- Joins two water inlets, two valves, a shower diverter and a spout in one wall-hung bath mixer. Distances are from the wall, heights from the inlet axes.
- Inlets: M18 x 1 nipples from behind, 150 mm apart, shoulders at 40.5 mm.
- Valves: G1/2 cartridges on the same axes, flange seats at 97.5 mm facing forward; their nose seals press on a seat 25.3 mm behind.
- Diverter: vertical, central, at 96.5 mm. A 19.9 mm sleeve must be sealed between mixed water (below −2) and spout water (above 2.5); its 11 mm guide leaves through the top. An M22 x 1 hose spigot enters from below, its 25.6 mm flange seated at −15.5.
- Outlet: M24 x 1 aerator, stream leaving at 200 mm, height −30, tilted 25° forward.
- 16 bar test, 80 °C water, 200 N down on the spout's tip.
- 20,000 a year; visible all round.

The waterway branches and is closed on all sides, so I cast it in one piece: brass CC754S, gravity die cast round a sand core, then machined, polished and chromed. At 20,000 a year the die is worth having.

Each valve block is 29 mm square. With 3 mm walls it leaves a 23 mm channel, enough for the 21 mm cartridge thread. The spout is open, so the widest 3 mm wall under pressure spans 24 mm, in the bridge: 1.6 × 24² / (2 × 3²) = 51 MPa at 16 bar, against a yield of about 120.

A cast partition 4.5 mm thick separates mixed water from the spout, and the sleeve's bore goes through it. All diverter bores step down from below, so they are cut from one side on one axis. Bores that receive an O-ring open with a 30° lead-in. A ring 1 mm high round each valve bore gives the cartridge's flange a machined seat clear of the polished face.

The part in FreeCAD (millimetres):

```python
"""Body."""

import math

import FreeCAD as App
import Part
from FreeCAD import Vector

G12 = (20.955, 1.814)
M18 = (18, 1)
M22 = (22, 1)
M24 = (24, 1)
RELIEF = 2.8  # run-out of a pipe thread
CENTRES = 150
OUTLET, OUTLET_Z, TILT = 200, -30, 25
DIVERTER = 96.5
BLOCK, BLOCK_BACK, BLOCK_L = 29, 40.5, 56
BLOCK_FRONT = BLOCK_BACK + BLOCK_L
EDGE_R, END_R = 2, 0.8
BRIDGE_BACK, BRIDGE_FRONT, BRIDGE_R = 54, 84, 4
ROOT, ROOT_W, ROOT_R, TOP_R = 106, 33, 13, 420  # where the spout leaves the bridge
BOSS_D, BOSS_Z = 28, -18
MOUTH_D, MOUTH_R = 31, 1
SPOUT = [((134, 11.3), (131, -14.7), 32.5, (27, 0.1, 3), (28.5, 0.3, 2.2)),
         ((161, 8.3), (155, -15.6), 32, (24.5, 0.4, 4.8), (28.5, 1.5, 3.2)),
         ((187.5, 5), (172, -18.3), 32, (22, 0.9, 7.5), (29, 4.5, 6.8)),
         ((198, -0.5), (178, -22.5), 32, (22, 2, 10.5), (29, 7.3, 10.8)),
         ((205.5, -8.5), (181, -26.5), 31.5, (21.5, 3.1, 13), (28.5, 8.8, 13.5))]
KNEE = 2  # the section at which the spout turns down
MOUTH_TOP, MOUTH_UNDER = (20.5, 3.9, 15), (28.5, 9.4, 15)
WALL, CORE_R = 3, 2
LEAD_IN, LEAD_ANGLE = 0.35, 30  # opens each bore's mouth to more than its O-ring
RING_D, RING_H = 25, 1  # seat of the cartridge's flange
VALVE = BLOCK_FRONT + RING_H
VALVE_BORE, CHAMBER_TOP = 21.5, -11
SEAT_Z, SEAT_BORE, SEAT_WALL = -25.3, 11, 4  # valve seat, from the flange's seat
INLET_BORE, INLET_THREAD = 18.3, 11
FLOOR_Z, PARTITION, CEILING_Z = -8.5, (-2, 2.5), 9.5  # levels of the diverter's two chambers
RECESS_D, RECESS_Z = 25.8, -15.5  # the hose spigot's flange is tightened against the floor of this recess
SPIGOT_BORE, SLEEVE_BORE, CEILING_D = 22.6, 20, 17
GUIDE_SEAL, GUIDE_SEAL_H, GUIDE_BORE = 13.5, 2, 11.2
AERATOR_SEAT, AERATOR_THREAD, THROAT = 6, (1.5, 4.5), 15  # for any M24 x 1 aerator of EN 246
MOUTH_BORE = 24.2  # before the thread for the aerator's shell, and behind it as its undercut
NIPPLE_GROOVE = (15.9, 0, 2.2)  # every groove is (diameter, from, to)
SPIGOT_GROOVE = (20.2, RECESS_Z, RECESS_Z + 2.2)
AERATOR_OUT = 6.5
DIVERTER_AT = App.Placement(Vector(0, -DIVERTER, 0), App.Rotation())
OUTLET_AT = App.Placement(Vector(0, -OUTLET, OUTLET_Z), App.Rotation(Vector(1, 0, 0), -TILT))
MOUTH = OUTLET_AT * App.Placement(Vector(0, 0, AERATOR_OUT), App.Rotation())  # its z points into the spout
SIDES = (-1, 1)  # hot, cold


def on_inlet(side, distance):
    """A place on an inlet's axis, with z pointing away from the wall."""
    return App.Placement(Vector(side * CENTRES / 2, -distance, 0), App.Rotation(Vector(1, 0, 0), 90))


def placed(shape, placement):
    """A copy of a shape, put in its place."""
    shape = shape.copy()
    shape.Placement = placement
    return shape


def turned(contour):
    """A solid of revolution from (diameter, z) points."""
    points = [(0, contour[0][1]), *((d / 2, z) for d, z in contour), (0, contour[-1][1])]
    outline = Part.makePolygon([Vector(x, 0, z) for x, z in (*points, points[0])])
    return Part.Face(outline).revolve(Vector(0, 0, 0), Vector(0, 0, 1), 360)


def stepped(start, *steps):
    """A stepped bore or pin along z; each step is (diameter, the z at which it ends)."""
    starts = [start, *(z for _, z in steps)]
    return turned([point for (d, z), z0 in zip(steps, starts) for point in ((d, z0), (d, z))])


def conic(start, corner, end, turn):
    """A circular arc of the given turn, stretched to touch the lines from its ends to the corner."""
    y = (corner - start) * (1 / math.tan(turn / 2))
    x = (start - end + y * math.sin(turn)) * (1 / (1 - math.cos(turn)))
    z, centre = x.cross(y).normalize(), start - x
    stretch = App.Matrix(x.x, y.x, z.x, centre.x,
                         x.y, y.y, z.y, centre.y,
                         x.z, y.z, z.z, centre.z,
                         0, 0, 0, 1)
    arc = Part.makeCircle(1, Vector(0, 0, 0), Vector(0, 0, 1), 0, math.degrees(turn))
    return arc.transformGeometry(stretch)


def spout_section(top, bottom, width, upper, lower, wall=0):
    """A cross-section of the spout: crowned top and underside, joined to flat sides by conic shoulders."""
    top, bottom = Vector(0, -top[0], top[1]), Vector(0, -bottom[0], bottom[1])
    half, up = (top - bottom).Length / 2, (top - bottom).normalize()
    side = width / 2

    def at(x, h):
        return (top + bottom) * 0.5 + Vector(x * (1 - 2 * wall / width), 0, 0) + up * (h * (1 - wall / half))

    edges = []
    for way, (flat, crown, shoulder) in ((1, upper), (-1, lower)):
        slope = 2 * math.atan(2 * crown / flat)
        corner = half - crown - (side - flat / 2) * math.tan(slope)
        edges.append(Part.Arc(
            at(-flat / 2, way * (half - crown)), at(0, way * half), at(flat / 2, way * (half - crown))).toShape())
        for s in SIDES:
            edges.append(conic(at(s * flat / 2, way * (half - crown)), at(s * side, way * corner),
                               at(s * side, way * (half - shoulder)), math.pi / 2 - slope))
    for s in SIDES:
        edges.append(Part.LineSegment(at(s * side, half - upper[2]), at(s * side, lower[2] - half)).toShape())
    return Part.Wire(Part.sortEdges(edges)[0])


def spout_sections(wall=0):
    front, back = (MOUTH.multVec(Vector(0, s * MOUTH_D / 2, 0)) for s in SIDES)
    mouth = ((-front.y, front.z), (-back.y, back.z), MOUTH_D, MOUTH_TOP, MOUTH_UNDER)
    return [spout_section(*row, wall) for row in (*SPOUT, mouth)]


def body_outside():
    """The body as polished."""
    inside, outside = (CENTRES - BLOCK) / 2, (CENTRES + BLOCK) / 2
    half = [(ROOT_W / 2, -ROOT), (ROOT_W / 2, -BRIDGE_FRONT), (inside, -BRIDGE_FRONT), (inside, -BLOCK_FRONT),
            (outside, -BLOCK_FRONT), (outside, -BLOCK_BACK), (inside, -BLOCK_BACK), (inside, -BRIDGE_BACK)]
    points = [Vector(x, y, -BLOCK / 2) for x, y in (*half, *((-x, y) for x, y in reversed(half)))]
    plan = Part.Face(Part.makePolygon([*points, points[0]]))
    body = plan.extrude(Vector(0, 0, BLOCK))
    for x, radius in ((ROOT_W / 2, ROOT_R), (inside, BRIDGE_R)):
        corners = []
        for e in body.Edges:
            c = e.CenterOfMass
            if abs(c.z) < 1 and abs(abs(c.x) - x) < 0.01 and BRIDGE_BACK - 1 < -c.y < BRIDGE_FRONT + 1:
                corners.append(e)
        body = body.makeFillet(radius, corners)

    # the top falls away from the bridge
    axis = Vector(-CENTRES / 3, -BRIDGE_FRONT, BLOCK / 2 - TOP_R)
    start, middle, end = (axis + Vector(0, -TOP_R * math.sin(a), TOP_R * math.cos(a))
                          for a in (0, math.radians(2.5), math.radians(5)))
    rise = Vector(0, 0, 5)
    above = Part.Wire([
        Part.Arc(start, middle, end).toShape(),
        Part.LineSegment(end, end + rise).toShape(),
        Part.LineSegment(end + rise, start + rise).toShape(),
        Part.LineSegment(start + rise, start).toShape(),
    ])
    body = body.cut(Part.Face(above).extrude(Vector(2 * CENTRES / 3, 0, 0))).removeSplitter()

    edges = []
    for e in body.Edges:
        c = e.CenterOfMass
        if (abs(c.z) > BLOCK / 3
                and (abs(c.x) > ROOT_W or abs(c.y + BRIDGE_FRONT) > 0.5)
                and all(abs(c.y + y) > 0.5 for y in (BLOCK_BACK, BLOCK_FRONT, ROOT))):  # all but the ends
            edges.append(e)
    body = body.makeFillet(EDGE_R, edges)

    edges = []
    for e in body.Edges:
        c = e.CenterOfMass
        if abs(c.y + BLOCK_FRONT) < 0.5 and abs(c.x) > CENTRES / 3 and abs(c.z) > BLOCK / 3:
            edges.append(e)
    body = body.makeFillet(END_R, edges)

    root = min(body.Faces, key=lambda f: f.CenterOfMass.y)
    sections = [root.OuterWire, *spout_sections()]
    body = body.fuse(Part.makeLoft(sections[:KNEE + 2], True, False, False, 8))
    body = body.fuse(Part.makeLoft(sections[KNEE + 1:], True, False, False, 8))
    boss = turned([(BOSS_D, BOSS_Z), (BOSS_D + 1, BOSS_Z + 2), (BOSS_D + 3, 0.6 - BLOCK / 2)])
    body = body.fuse(placed(boss, DIVERTER_AT))
    for s in SIDES:
        body = body.fuse(placed(stepped(0, (RING_D, 1 + RING_H)), on_inlet(s, BLOCK_FRONT - 1)))
    return body.removeSplitter()


def room(width, near, far, low, high):
    """A round-cornered box, between two distances from the wall and two heights."""
    box = Part.makeBox(width, far - near, high - low, Vector(-width / 2, -far, low))
    return box.makeFillet(CORE_R, box.Edges)


def body_rooms():
    """The cored waterways."""
    inner, seat, reach = BLOCK / 2 - WALL, VALVE + SEAT_Z, ROOT_W / 2 - WALL
    first = spout_section((BRIDGE_FRONT, BLOCK / 2), (BRIDGE_FRONT, -BLOCK / 2), ROOT_W, *SPOUT[0][3:], WALL)
    rooms = Part.makeLoft([first, *spout_sections(WALL)], True, True)
    rooms = rooms.cut(room(2 * ROOT_W, BRIDGE_BACK, DIVERTER + reach + WALL, -BLOCK, PARTITION[1]))
    # boss for the guide's seal
    rooms = rooms.cut(placed(turned([(CEILING_D + 1, CEILING_Z - 1), (CEILING_D + 6, CEILING_Z + WALL)]), DIVERTER_AT))
    # the aerator's seat
    rooms = rooms.cut(placed(stepped(0, (MOUTH_D + 4, AERATOR_SEAT + WALL)), MOUTH))
    rooms = rooms.fuse(room(CENTRES - BLOCK, BRIDGE_BACK + WALL, BRIDGE_FRONT - WALL, -inner, inner))  # mixing chamber
    # its tongue under the partition
    rooms = rooms.fuse(room(2 * reach - 1, BRIDGE_FRONT - 3 * WALL, DIVERTER + reach, FLOOR_Z, PARTITION[0]))
    # ports from the valves
    rooms = rooms.fuse(room(CENTRES, seat + 1.5, BRIDGE_FRONT - WALL - 0.5, CORE_R - inner, inner - CORE_R))
    for near, far in ((BLOCK_BACK + INLET_THREAD - 2, seat - SEAT_WALL), (seat + 1.2, VALVE + CHAMBER_TOP)):
        for s in SIDES:
            rooms = rooms.fuse(room(2 * inner, near, far, -inner, inner).translated(Vector(s * CENTRES / 2, 0, 0)))
    return rooms.removeSplitter()


def lead_in(d, z, way):
    """The cone at the mouth of a bore that runs from z, up or down."""
    return turned([(d + 2 * LEAD_IN, z), (d - 2 * LEAD_IN, z + way * 2 * LEAD_IN / math.tan(math.radians(LEAD_ANGLE)))])


body = body_outside()
mouth_face = min(body.Faces, key=lambda f: (f.CenterOfMass - MOUTH.Base).Length)
body = body.makeFillet(MOUTH_R, mouth_face.Edges)
body = body.cut(body_rooms())

valve_bore = stepped(0, (VALVE_BORE, -RELIEF), (G12[0], CHAMBER_TOP - 1), (G12[0] - 2, SEAT_Z),
                     (SEAT_BORE, SEAT_Z - SEAT_WALL - 1))
inlet_bore = stepped(0, (INLET_BORE, NIPPLE_GROOVE[2]), (M18[0], INLET_THREAD))
for s in SIDES:
    body = body.cut(placed(valve_bore, on_inlet(s, VALVE)))
    body = body.cut(placed(lead_in(VALVE_BORE, 0, -1), on_inlet(s, VALVE)))
    body = body.cut(placed(inlet_bore, on_inlet(s, BLOCK_BACK)))
    body = body.cut(placed(lead_in(INLET_BORE, 0, 1), on_inlet(s, BLOCK_BACK)))

diverter_bore = stepped(BOSS_Z, (RECESS_D, RECESS_Z), (SPIGOT_BORE, SPIGOT_GROOVE[2]), (M22[0], FLOOR_Z + 1),
                        (SLEEVE_BORE, PARTITION[1] + 1), (CEILING_D, CEILING_Z),
                        (GUIDE_SEAL, CEILING_Z + GUIDE_SEAL_H), (GUIDE_BORE, BLOCK))
body = body.cut(placed(diverter_bore, DIVERTER_AT))
for d, z in ((SPIGOT_BORE, RECESS_Z), (SLEEVE_BORE, PARTITION[0]), (GUIDE_SEAL, CEILING_Z)):
    body = body.cut(placed(lead_in(d, z, 1), DIVERTER_AT))

aerator_bore = stepped(-1, (MOUTH_BORE, AERATOR_THREAD[0]), (M24[0], AERATOR_THREAD[1]), (MOUTH_BORE, AERATOR_SEAT),
                       (THROAT, AERATOR_SEAT + WALL + 1))
body = body.cut(placed(aerator_bore, MOUTH))

result = body.removeSplitter()
Part.show(result)
```
